This part closes one long side of a cabinet's lower half, where a transformer and a robot controller give off heat without a fan. Measured from the floor plate's top and the middle of the side, M6 nuts sit in the corner posts at ±525 mm, at heights of 41 and 700 mm. The cabinet's corners are at ±545 mm. The table's upper face is at 750 mm, and its edge must be covered. Cool air has to enter low and leave below the table's underside at 730 mm, yet a 12 mm test finger must not get in. The gear inside runs on 480 V, so a metal panel must be earthed; a lead of its own, with an M5 ring terminal, is there for it. One technician takes it off for service. It bears no load beyond a knock, and 20 are made a year.

One person has to lift it away, so I use a flat 3 mm sheet of 5052-H32, 1,090 × 753 mm, which weighs a little over 6 kg. It starts level with the floor plate's top and ends 3 mm above the table, so the table's edge is hidden. Four 6.6 mm holes take M6 screws into the post nuts, with enough play to line up four points over a metre.

For air I cut two bands of slots, five rows low and five rows high, in four columns. Each slot is 120 × 8 mm, so a 12 mm finger gets no further than its tip. The rows are 20 mm apart, which leaves 12 mm of metal between slots. The low band gives about 190 cm² and the high band the same, so neither end throttles the other. A laser cuts outline, holes and all 40 slots in one program, with no tool to pay for. The edges are deburred and the sheet is powder coated. A plain coated sheet would have no place for the earth lead, and a fault inside could make it live. So before coating, an M5 aluminium weld stud with a 13 mm flange goes on the inner face, between the two bands of slots, 388 mm up and 350 mm to the right of the middle as seen from outside; stud and flange are masked, so that the terminal seats on bare metal.

CAD program (build123d, mm):

```python
"""Side panel, drawn flat: y is the height above the ground, with the floor plate's top at y = 62; z = 0 is the inner face."""

from build123d import *

DEPTH = 1090
POST = 40
FLOOR_Z = 62
PANEL_T, PANEL_TOP, PANEL_SCREW_Z = 3, 815, (103, 762)
VENT_Z = (180, 620)  # air comes in low and leaves under the table
SIDE_STUD = (350, 450)  # M5 weld stud for the earth lead, on the inner face
STUD_D, STUD_L, STUD_FLANGE_D, STUD_FLANGE_T = 5, 12, 13, 2
CLEAR = {3: 3.4, 4: 4.5, 5: 5.5, 6: 6.6, 8: 9, 10: 11}
DOWN = (Align.CENTER, Align.CENTER, Align.MAX)
CUT = Mode.SUBTRACT


def above(z):
    return Plane.XY.offset(z)


def spots(face, points):
    flip = -1 if face.z_dir.Z < -0.999 else 1
    return [face.location * Pos(x, flip * y) for x, y in points]


def drill(face, points, d, depth):
    with Locations(*spots(face, points)):
        Cylinder(d / 2, depth, align=DOWN, mode=CUT)


def outline(points, radius=0, on=Plane.XY):
    with BuildSketch(on) as shape:
        Polygon(*points, align=None)
        if radius:
            fillet(shape.vertices(), radius)
    return shape.sketch


def slots(points, length, width, turn=0, on=Plane.XY):
    with BuildSketch(on) as shape:
        with Locations(*points):
            SlotOverall(length, width, rotation=turn)
    return shape.sketch


def upward(shape, amount, mode=Mode.ADD):
    extrude(shape, amount, dir=(0, 0, 1), mode=mode)


def panel(half, screws):
    return outline([(-half, FLOOR_Z), (half, FLOOR_Z), (half, PANEL_TOP), (-half, PANEL_TOP)], 2), [(x, z) for x in (-screws, screws) for z in PANEL_SCREW_Z]


shape, screws = panel(DEPTH / 2, DEPTH / 2 - POST / 2)
with BuildPart() as sheet:
    upward(shape, PANEL_T)
    drill(above(PANEL_T), screws, CLEAR[6], PANEL_T)
    upward(slots([(x, z) for x in (-300, -100, 100, 300) for low in VENT_Z for z in range(low, low + 100, 20)], 120, 8), PANEL_T, CUT)
    with Locations((*SIDE_STUD, 0)):  # masked when the sheet is coated: the flange seats the terminal
        Cylinder(STUD_FLANGE_D / 2, STUD_FLANGE_T, align=DOWN)
        Cylinder(STUD_D / 2, STUD_L, align=DOWN)

result = sheet.part
```
